Two ears hold the rear coupling pin on top of an excavator attachment. Take the pin's axis as datum.

- Pin: 60 mm f8 bright bar of 42CrMo4, welded into both ears, which stand 342 mm apart inside.
- Below it is a flat steel plate, 20 mm thick, with its top 50 mm under the axis. It ends 162 mm behind the axis.
- A round cap of 82 mm diameter is welded to each ear's outer face, over the pin's end.
- Raking presses each ear down with 100 kN; the hanging load pulls it up with 25 kN.
- 300 a year, outdoors, painted after welding.

The load is mostly downward, into the plate, so each ear is a flat upright with a long foot. Cut from 15 mm S355, it bears on the pin with 100,000/(15 × 60) = 111 MPa, and it welds to the plate without trouble. The pin needs more care: 42CrMo4 has a carbon equivalent near 0.8, and hardens and cracks beside a cold bead. So pin and eyes are preheated to about 250 °C, welded with a low-hydrogen filler, and left to cool slowly under a blanket.

The eye is R50 about the pin. That leaves nearly 20 mm of metal round the hole and a 9 mm ledge round the cap for its bead. The hole is 60.4 mm, so that drawn bar slides in before welding.

Straight flanks run down from the eye to a foot 270 mm long and 20 mm high, 125 mm ahead of the pin and 145 mm behind. The length spreads the upward pull over two long beads, and the foot stops 17 mm short of the plate's edge. Laser cutting gives the outline and hole together; nothing needs machining.

The model, in FreeCAD:

```python
"""Rear ear, seen from the side: x runs to the rear and y up. The pin's axis lies at x = 353.7, y = 402, not at the origin."""

import math
import FreeCAD as App
import Part
from FreeCAD import Vector

WELD_PLAY = 0.38  # of a drawn tube or bright bar that is welded into a cut hole
FRAME_TOP = 317
HOOD_T = 15
ADAPTER_T = 20
ADAPTER_PIN_D = 60
ADAPTER_CENTRES = 480
FRONT_PIN, REAR_PIN_Z = (-110, 278), 402
EAR_T = 15
HOOD_TOP = FRAME_TOP + HOOD_T
ADAPTER_TOP = HOOD_TOP + ADAPTER_T
REAR_PIN = (FRONT_PIN[0] + math.sqrt(ADAPTER_CENTRES**2 - (REAR_PIN_Z - FRONT_PIN[1]) ** 2), REAR_PIN_Z)


def polar(centre, length, degrees):
    return Vector(centre[0] + length * math.cos(math.radians(degrees)), centre[1] + length * math.sin(math.radians(degrees)), 0)


def tangent(a, b):
    """The straight from one corner or round to the next: its two ends and its heading."""
    ra, rb = (s[2] if len(s) > 2 else 0 for s in (a, b))
    heading = math.degrees(math.atan2(b[1] - a[1], b[0] - a[0]) - math.asin((rb - ra) / math.dist(a[:2], b[:2])))
    return polar(a, ra, heading - 90), polar(b, rb, heading - 90), heading


def outline(stations):
    """A face whose edge runs anticlockwise through corners and round rounds, with straights between them."""
    straights = [tangent(a, b) for a, b in zip(stations, stations[1:] + stations[:1])]
    edges = []
    for station, before, after in zip(stations, straights[-1:] + straights, straights):
        if len(station) > 2:
            way = math.copysign(1, station[2])
            sweep = way * (way * (after[2] - before[2]) % 360)
            edges.append(Part.Arc(before[1], polar(station, station[2], before[2] + sweep / 2 - 90), after[0]).toShape())
        edges.append(Part.LineSegment(after[0], after[1]).toShape())
    return Part.Face(Part.Wire(edges))


y = REAR_PIN[0]
ear = outline([(y - 125, ADAPTER_TOP), (y + 145, ADAPTER_TOP), (y + 145, ADAPTER_TOP + 20), (*REAR_PIN, 50), (y - 125, ADAPTER_TOP + 20)]).extrude(Vector(0, 0, EAR_T))
ear = ear.cut(Part.makeCylinder((ADAPTER_PIN_D + WELD_PLAY) / 2, EAR_T + 2, Vector(*REAR_PIN, -1)))

result = ear
Part.show(result)
```
